Design the foot that stands a satellite receiver's mast on a drone's side plate. The plate is 2 mm thick with clearance holes for four M3 bolts on a 23 mm square, centred under the mast; the mast is a solid 5 mm laminate rod. The receiver's middle is about 170 mm above the plate, and a passing hand may knock it sideways with 10 N. The foot lives outdoors in spray drift. Each aircraft has two, which makes 600 a year.

A 10 N knock at 170 mm brings 1.7 N m into the plate. In the worst direction one corner bolt, 32.5 mm from its opposite, holds 52 N. Its lobe is 8 mm wide and 3 mm thick, and the bolt stands 6.3 mm past the central disc: 52 × 6.3 / 12 mm³ gives 27 MPa, little for 6061-T6.

The rod is too thin to thread or cross-drill, so it is bonded into a 5.1 mm bore. The bore is 20 mm deep, four rod diameters, so that the adhesive carries the bending as a couple over a long grip.

The body is turned from bar: a flared root, a 14 mm waist and a taper to 9 mm at the mouth, 34 mm up. The base is then milled to a cross of four lobes, which leaves metal only where the bolts are. Anodising protects it from the spray.

CAD program (CadQuery, mm):

```python
"""Mast foot."""

from math import hypot, sqrt
import cadquery as cq

CLEAR = {3: 3.4, 4: 4.5, 5: 5.5}
MAST_D = 5
FOOT_HOLES = 23
FOOT_T = 3
FOOT_H = 34
FOOT_BORE = 20

FOOT_PROFILE = [(9, FOOT_T), (7, FOOT_T + 4), (7, 18), (4.5, FOOT_H)]
FOOT_LOBE_R = 4

foot = cq.Workplane("XY").circle(10).extrude(FOOT_T)
for angle in (45, 135):
    foot = foot.union(
        cq.Workplane("XY")
        .slot2D(FOOT_HOLES * sqrt(2) + 2 * FOOT_LOBE_R, 2 * FOOT_LOBE_R, angle)
        .extrude(FOOT_T)
    )
foot = (
    foot.edges("|Z")
    .filter(lambda e: hypot(e.Center().x, e.Center().y) < 10.1 and abs(e.Center().y) > 1)
    .fillet(3)
)

mast = (
    cq.Workplane("XZ")
    .polyline([(0, FOOT_T), *FOOT_PROFILE, (0, FOOT_H)])
    .close()
    .revolve(360, (0, 0), (0, 1))
)

result = (
    foot.union(mast)
    .faces(">Z")
    .workplane(origin=(0, 0, FOOT_H))
    .hole(MAST_D + 0.1, FOOT_BORE)
    .faces("<Z")
    .workplane(origin=(0, 0, 0))
    .rect(FOOT_HOLES, FOOT_HOLES, forConstruction=True)
    .vertices()
    .hole(CLEAR[3])
)
```
